Each of five potentiometers per glove needs a foot that slides onto the hand's plate. Datum: the potentiometer's mounting face and axis, Z along the shaft, X to the fingers, −Y to the hand.

Behind the face is a can 16.5 mm across and 9 deep, with a terminal tab 15 wide and 1.2 thick at Z = −3, reaching 14 mm toward −X. In front turns a reel 33.5 across, from Z = 2.6 to 14.4. Its base plate, flat to 14.4 mm from the axis, lies on your part, held by an ST2.2 screw at Y = −12.6 that goes 7 mm deep.

The seat is a dovetail 18 wide, 15.2 at the neck, 2 high and 16 long, along Z, with a ridge 0.7 mm high and 2.6 long, 6.5 mm from its middle toward +Z. There are 24 mm along Z at the seat. The unit should come off at about 15 N.

Two 1.5 mm wires may pass along the front later. Knocks reach 20 N; pulling the reel's lid off takes 30 N. 500 a year.

A ring carries the can, and a foot carries the ring. The bore is 16.9 mm, 0.2 a side over the can, in a ring 23.4 across and 9.4 deep. A slot 15.4 wide lets the terminal tab through and keeps the can from turning.

The axis stands 20.8 mm above the seat. With a 3.6 mm base that leaves 0.45 under the reel. The base is 22 mm along the shaft, inside the 24 allowed.

The groove is closed at the back, where it stops on the slide. Its roof is 1.4 thick, and a window frees a strip of it 12 mm long that bows over the ridge.

The screw's pilot is 1.7 mm and blind. The lid's 30 N pulls at the axis, and the reel's plate heels on its edge, 14.4 below the axis and 1.8 below the screw, which can so see 30 × 14.4 / 1.8 = 240 N. Less its point it has 5 mm of full thread: 240 / (π × 2.2 × 5) = 7 MPa, where printed PLA bears over 20. A 3 × 4.6 conduit along the front edge takes the two wires.

It is PLA, printed ring down: bore and groove stand upright, and the window closes at 45° to a short bridge.

The model, in OpenSCAD:

```openscad
// Holder.

$fn = 96;

PLAY = 0.2;  // a side, on printed slides
LEAD_IN = 0.4;
POT_D = 16.5;
TAB_W = 15;
TAB_T = 1.2;
TAB_Z = -3;
AXIS_H = 20.8;
BASE_T = 3.6;
BASE_REAR = -12.5;
BASE_FRONT = 18;
BASE_TO = 12.6;
RING_R = 11.7;
RING_W = 9.4;
REEL_SCREW_Y = -12.6;
REEL_PILOT_D = 1.7;
REEL_PILOT_L = 8;
CONDUIT_W = 5;
CONDUIT_H = 8.2;
CONDUIT_BORE = 3;
CONDUIT_EDGE = 1.2;
GUSSET_Y = -5;
// the dovetail under each holder
SLIDE_W = 18;
SLIDE_L = 16;
SLIDE_H = 2;
UNDERCUT = 1.4;
DETENT_L = 2.6;
DETENT_AT = 6.5;
LEAF_SPAN = 12;  // the strip that bows over the detent: a holder slides on and off with about 15 N
BASE_MID = (BASE_TO - RING_W) / 2;

floor = -AXIS_H;
roof = floor + SLIDE_H + PLAY;
catch = BASE_MID + DETENT_AT + DETENT_L / 2 - PLAY / 2;
wide = SLIDE_W / 2 + PLAY;
haunch = catch - wide + LEAF_SPAN / 2;
eps = 0.01;

// The outline of a slide, standing on y = 0 and open below it.
module dovetail(play = 0) {
    wide = SLIDE_W / 2 + play;
    neck = SLIDE_W / 2 - UNDERCUT + play * 1.5;
    polygon([
        [neck, -eps], [neck, 0], [wide, wide - neck], [wide, SLIDE_H + play],
        [-wide, SLIDE_H + play], [-wide, wide - neck], [-neck, 0], [-neck, -eps]
    ]);
}

// A hole down from z = 0, with a 90 degree lead-in.
module countersunk_hole(r, depth) {
    translate([0, 0, -depth])
        cylinder(r = r, h = depth + eps);
    translate([0, 0, -LEAD_IN])
        cylinder(r1 = r, r2 = r + LEAD_IN + eps, h = LEAD_IN + eps);
}

module ring_profile() {
    gusset_x = RING_R - 1.5;
    corner_y = floor + CONDUIT_H;
    corner = 90 + atan2(GUSSET_Y - corner_y, BASE_FRONT - gusset_x);
    circle(r = RING_R);
    hull() {
        polygon([[-RING_R, 0], [-RING_R, floor], [BASE_FRONT, floor], [gusset_x, GUSSET_Y]]);
        translate([BASE_FRONT - CONDUIT_EDGE, corner_y - CONDUIT_EDGE / tan(corner / 2)])
            circle(r = CONDUIT_EDGE);
    }
}

module base_profile() {
    translate([BASE_REAR, floor])
        square([BASE_FRONT - BASE_REAR, BASE_T]);
    hull() {
        translate([BASE_FRONT - CONDUIT_W, floor]) {
            square([CONDUIT_W, BASE_T]);
            square([CONDUIT_W - CONDUIT_EDGE, CONDUIT_H]);
        }
        translate([BASE_FRONT - CONDUIT_EDGE, floor + CONDUIT_H - CONDUIT_EDGE])
            circle(r = CONDUIT_EDGE);
    }
}

module holder() {
    difference() {
        translate([0, 0, -RING_W]) {
            linear_extrude(RING_W)
                ring_profile();
            linear_extrude(RING_W + BASE_TO)
                base_profile();
        }

        // conduit for the two wires
        translate([BASE_FRONT - CONDUIT_W / 2, floor + CONDUIT_H / 2, -RING_W - eps])
            linear_extrude(RING_W + BASE_TO + 2 * eps)
                hull()
                    for (y = [-0.8, 0.8])
                        translate([0, y])
                            circle(d = CONDUIT_BORE);

        countersunk_hole(POT_D / 2 + PLAY, RING_W + eps);

        // blind, so that the ring's back stays plain
        translate([0, REEL_SCREW_Y, 0])
            countersunk_hole(REEL_PILOT_D / 2, REEL_PILOT_L);

        // passes the terminal tab, and keeps the can from turning
        translate([-RING_R - 1, -TAB_W / 2 - PLAY, TAB_Z - TAB_T / 2 - PLAY])
            cube([RING_R, TAB_W + 2 * PLAY, RING_W]);

        // the groove's closed end stops on the slide
        translate([0, floor, BASE_MID - SLIDE_L / 2])
            linear_extrude(RING_W + BASE_TO)
                dovetail(PLAY);

        // this window frees the leaf from the groove's roof, and the detent drops into it
        translate([0, floor + BASE_T + eps, 0])
            rotate([90, 0, 0])
                linear_extrude(floor + BASE_T - roof + 2 * eps)
                    polygon([[-wide, haunch], [wide, haunch], [LEAF_SPAN / 2, catch], [-LEAF_SPAN / 2, catch]]);
    }
}

holder();
```
